People watch a 24,000 rpm mill through this side of its guard. The pane has to stay clear enough to see the cut and stop what flies off. The worst case is a 12 g collet nut at 25 m/s, or 3.7 J.

It fills an opening 640 mm wide and 720 mm high in a frame of aluminium profile. Eight seats with M5 threads stand in it: one at each corner, 13 mm in from both edges, and one at the middle of each edge, also 13 mm in. They lie 6 mm behind the frame's outer face, and nothing but screw heads may stand proud of that face. The machine may warm by 30 K after assembly. Chips are dry. Ten machines a year, one pane each.

Glass or acrylic would throw splinters when hit, so the pane is polycarbonate, 3 mm thick. An impact test has to confirm that thickness at 3.7 J. On its seats it lies 3 mm behind the frame's face.

Polycarbonate grows about 0.07 mm per metre and kelvin, so 637 mm gains 1.3 mm over 30 K. The sheet is cut to 637 x 717 mm, which leaves 1.5 mm on every side. Its eight holes are 7 mm for M5 screws, so each can shift 1 mm; the corner holes, 463 mm from the middle, need just that.

It is cut on a router with a vacuum table, holes and 3 mm corner radii in one clamping. Milled edges have no scorched zone from which cracks could start.

The model, in CadQuery:

```python
"""Left pane. The origin is the middle of its outer face, which lies 3 mm behind the frame's; y runs up the pane, and z points out of the guard."""

import cadquery as cq

DEPTH, HEIGHT = 720, 1500  # guard
DECK_Z = 700
BAR = 40
POST_Y = DEPTH / 2 - BAR / 2
OPENING_Z = (DECK_Z + BAR, HEIGHT - BAR)
INNER_Y = POST_Y - BAR / 2
PANE_T = 3
PANE_GAP = 1.5
PANE_R = 3
CLIP_IN = 13
PANE_HOLE = 7

width, height = 2 * INNER_Y, OPENING_Z[1] - OPENING_Z[0]  # the opening
x, y = width / 2 - CLIP_IN, height / 2 - CLIP_IN
corners = [(-x, -y), (-x, y), (x, -y), (x, y)]
edges = [(0, y), (0, -y), (-x, 0), (x, 0)]  # the edges that have a clip in their middle

result = (
    cq.Workplane("XY")
    .rect(width - 2 * PANE_GAP, height - 2 * PANE_GAP)
    .extrude(-PANE_T)
    .edges("|Z")
    .fillet(PANE_R)
    .pushPoints(corners + edges)
    .circle(PANE_HOLE / 2)
    .cutBlind(-PANE_T)
)
```
